A robot's charging dock is a small plastic tower round a steel chassis. Its top is still open and needs a cover that shows whether the dock is charging.

- Datum: the upper face of the chassis's top plate, which is 1.5 mm thick. The plate is 232 mm long and reaches from 28 mm on the robot's side of the centre line to 1.5 mm past it. Its two corners on the robot's side are cut off, 14 mm along its length and 20 mm across.
- The housing below has a rounded outline, 244 × 82 mm, with full half-round ends. Its rim ends 2.4 mm below the datum and should not be seen from above. The cover must not rest on it.
- The plate has two 3.4 mm holes, 120 mm apart and 14 mm to the robot's side of the centre line. Tapping screws of 2.9 × 9.5 mm come up through them; none may show on top.
- A 5 mm indicator lamp stands in the centre, with its leads beneath.
- It is used indoors, and people may brush against it.
- One per dock, 500 a year.

No screw may show and the lamp's leads need room, so the cover is a shallow shell fixed from beneath. ABS, injection moulded, gives the finished surface and the screw bosses in one shot.

It follows the housing's 244 × 82 mm outline and is 13 mm high. Its edge ends 2 mm below the datum, so 0.4 mm stays free above the housing's rim and the cover bears on the plate alone. Walls are 2.5 mm, with 1.5° of draft to release them. The upper edge is rounded by 3.5 mm for passing hands.

Two bosses, 8.5 mm tall, stand on the plate over its holes. After 1.5 mm of plate, the screws bite 8 mm and stop short of the top skin. The bosses leave the same 8.5 mm under the skin; the lamp's collar takes 1 mm of it, so 7.5 mm stays free for the leads.

A 5.1 mm hole takes the lamp. The top also has a sunk ring and two oval grooves, 0.6 mm deep.

The part in OpenSCAD (millimetres):

```openscad
// Dock cap. z = 0 is the floor, so the datum, the plate's upper face, lies at z = 216. The robot's side is -x.

$fn = 192;
eps = 0.01;

SIDES = [-1, 1];
DOCK_R = 41;
DOCK_FLAT = 81;
DOCK_H = 227;
DOCK_CAP_Z = 214;
DOCK_WALL = 2.5;
CAP_RINGS = [28, 17];
CAP_OVAL = [62, 20];
CAP_OVAL_Y = 50;
CAP_RELIEF = 0.6;
CAP_BOSSES = [for (s = SIDES) [-14, s * 60]];
DOCK_TOP_Z = 216;
CAP_TAPER = 1.5;

boss = DOCK_H - DOCK_WALL - DOCK_TOP_Z;


// A slot along y, with its arcs' centres at y = -flat and y = flat.
module slot(flat, r) {
    hull()
        for (s = SIDES)
            translate([0, s * flat]) circle(r);
}

// The tapered form with its rounded top edge; skirt carries its sides on below the rim.
module cap_form(wall = 0, skirt = 0) {
    r = DOCK_R - wall;
    h = DOCK_H - DOCK_CAP_Z - wall;
    round_r = 3.5 - wall;
    round_x = r - (h - round_r) * tan(CAP_TAPER) - round_r / cos(CAP_TAPER);
    steps = 16;
    profile = concat(
        [[0, -skirt], [r + skirt * tan(CAP_TAPER), -skirt]],
        [for (i = [0:steps])
            let (a = CAP_TAPER + (90 - CAP_TAPER) * i / steps)
            [round_x + round_r * cos(a), h - round_r + round_r * sin(a)]],
        [[0, h]]
    );

    translate([0, 0, DOCK_CAP_Z])
        hull()
            for (s = SIDES)
                translate([0, s * DOCK_FLAT, 0])
                    rotate_extrude() polygon(profile);
}

// The sunk ring, the grooves round the two ovals and the lamp's hole.
module cap_relief() {
    oval_flat = (CAP_OVAL[0] - CAP_OVAL[1]) / 2;

    translate([0, 0, DOCK_H - CAP_RELIEF])
        linear_extrude(CAP_RELIEF + eps) {
            difference() {
                slot(DOCK_FLAT, CAP_RINGS[0]);
                slot(DOCK_FLAT, CAP_RINGS[1]);
            }
            for (s = SIDES)
                translate([0, s * CAP_OVAL_Y])
                    difference() {
                        slot(oval_flat, CAP_OVAL[1] / 2);
                        slot(oval_flat, CAP_OVAL[1] / 2 - 2);
                    }
        }
    translate([0, 0, DOCK_H - DOCK_WALL - eps])
        cylinder(r = 2.55, h = DOCK_WALL + 2 * eps);
}


difference() {
    union() {
        difference() {
            cap_form();
            cap_form(DOCK_WALL, skirt = eps);
        }
        for (p = CAP_BOSSES)
            translate([p[0], p[1], DOCK_TOP_Z])
                cylinder(r1 = 2.9, r2 = 3.1, h = boss + eps);
    }
    for (p = CAP_BOSSES)
        translate([p[0], p[1], DOCK_TOP_Z - eps])
            cylinder(r1 = 1.2, r2 = 1.1, h = boss + eps);
    cap_relief();
}
```
